Four sectors of a stretched film stack take turns to pull this part round an orbit of 1 mm radius, with up to 1.6 N; each should act on about 21 mm of its width. It stands on the stack and carries a 7 × 11 × 3 mm ball bearing, whose lower face lies 1.3 mm above the stack. A backing ring under the stack sends up a 10.34 mm pilot that ends just below the bearing. Four thread-forming screws, 1.6 mm, come up at 9.2 mm radius on the lanes between the sectors and reach 2.85 mm above the stack, to clamp it. The electrodes carry 2.3 kV; their inner edges lie 9.8 mm from the centre in mid-sector and 13.5 mm at the ends. A fixed part passes 6.3 mm above the stack. 15 a year.

The width wanted and the electrodes' edges decide the outline: four blunt points on the lanes, about 26 mm across, with hollow flanks that come in to 8.8 mm in mid-sector. That keeps 1 mm from the electrodes there. Only the foot grips the stack, and it is set in another 0.4 mm all round; with its rounded corners, each sector pulls on 20 mm from point to point. That is 1 mm under the width wanted, and costs about 4% of the pull. To mend it, the foot must lose its inset (HUB_FOOT_INSET = 0), and so must the backing ring and the washers between the layers: the foot then grips 20.9 mm, and still keeps 1 mm from the electrodes. The points also give the screws their material.

ABS insulates and is light on the orbit. I print the hub on its outer face, then mill bore and bearing seat in one set-up. The bore is 10.4 mm and slides on the pilot without a stop, so the screws close on the stack whatever its thickness. The seat is 10.96 mm, a light press, and leaves a small ledge under the outer ring.

The hub is 4.3 mm high, flush with the bearing and 2 mm under the fixed part. The screws' core holes are 1.25 mm wide and 3.5 mm deep, deeper than the screws reach.

The model, in CadQuery:

```python
"""Hub."""

import cadquery as cq

SECTORS = 4
SECTOR_PITCH = 360 / SECTORS
LEAD_IN = 0.3
TAPE_T, STRETCH, WORKING_LAYERS = 0.5, 3.5, 14
LAYERS, LAYER_T = WORKING_LAYERS + 2, TAPE_T / STRETCH ** 2
LEAF_T = 0.025
LAYER_PITCH = LAYER_T + LEAF_T
FILM_T = LAYERS * LAYER_PITCH - LEAF_T
RIM_W = 10.2
WHEEL_W = RIM_W + FILM_T
SQUEEZE = 0.04  # of an outer layer under a clamp
GRIP = 0.04  # interference of a press fit in plastic
CRANK_BEARING, CRANK_BEARING_Z = (7, 11, 3), 12.5
HUB_SEAT_D = CRANK_BEARING[1] - GRIP
HUB_Z, HUB_LIP_D, HUB_PLATE_T, HUB_FOOT_INSET = WHEEL_W - SQUEEZE, 10.4, 2.4, 0.4
HUB_H = CRANK_BEARING_Z + CRANK_BEARING[2] - HUB_Z
HUB_POINT, HUB_FLANK = (10.6, 8), 8.8  # a corner of a blunt point, and the middle of a hollow flank
CLAMP_SCREW_R = 9.2
CLAMP_CORE_D = 1.25
CLAMP_CORE_H = 3.5
POINTS_AT = [(k + 0.5) * SECTOR_PITCH for k in range(SECTORS)]


def hub_outline(inset=0):
    x, y = HUB_POINT
    wire = (
        cq.Workplane("XY")
        .moveTo(x, -y)
        .threePointArc((HUB_FLANK, 0), (x, y))
        .lineTo(y, x)
        .threePointArc((0, HUB_FLANK), (-y, x))
        .lineTo(-x, y)
        .threePointArc((-HUB_FLANK, 0), (-x, -y))
        .lineTo(-y, -x)
        .threePointArc((0, -HUB_FLANK), (y, -x))
        .close()
        .val()
    )
    outline = cq.Workplane("XY").newObject([wire.fillet2D(0.8, wire.Vertices())]).toPending()
    if inset:
        outline = outline.offset2D(-inset)
    return outline


plate, foot, lip = hub_outline(), hub_outline(HUB_FOOT_INSET), HUB_H - CRANK_BEARING[2]
hub = (
    foot.extrude(HUB_H)
    .union(plate.extrude(HUB_PLATE_T).translate((0, 0, HUB_H - HUB_PLATE_T)))
    .cut(cq.Workplane("XY").circle(HUB_LIP_D / 2).extrude(HUB_H))
    .cut(cq.Workplane("XY").workplane(offset=lip).circle(HUB_SEAT_D / 2).extrude(HUB_H))
)
# the top edges and the lower edge of the lip
hub = hub.edges(
    cq.selectors.StringSyntaxSelector(">Z") + cq.selectors.NearestToPointSelector((0, 0, 0))
).chamfer(LEAD_IN)
hub = hub.cut(
    cq.Workplane("XY")
    .polarArray(CLAMP_SCREW_R, POINTS_AT[0], 360, SECTORS)
    .circle(CLAMP_CORE_D / 2)
    .extrude(CLAMP_CORE_H)
)

result = hub
```
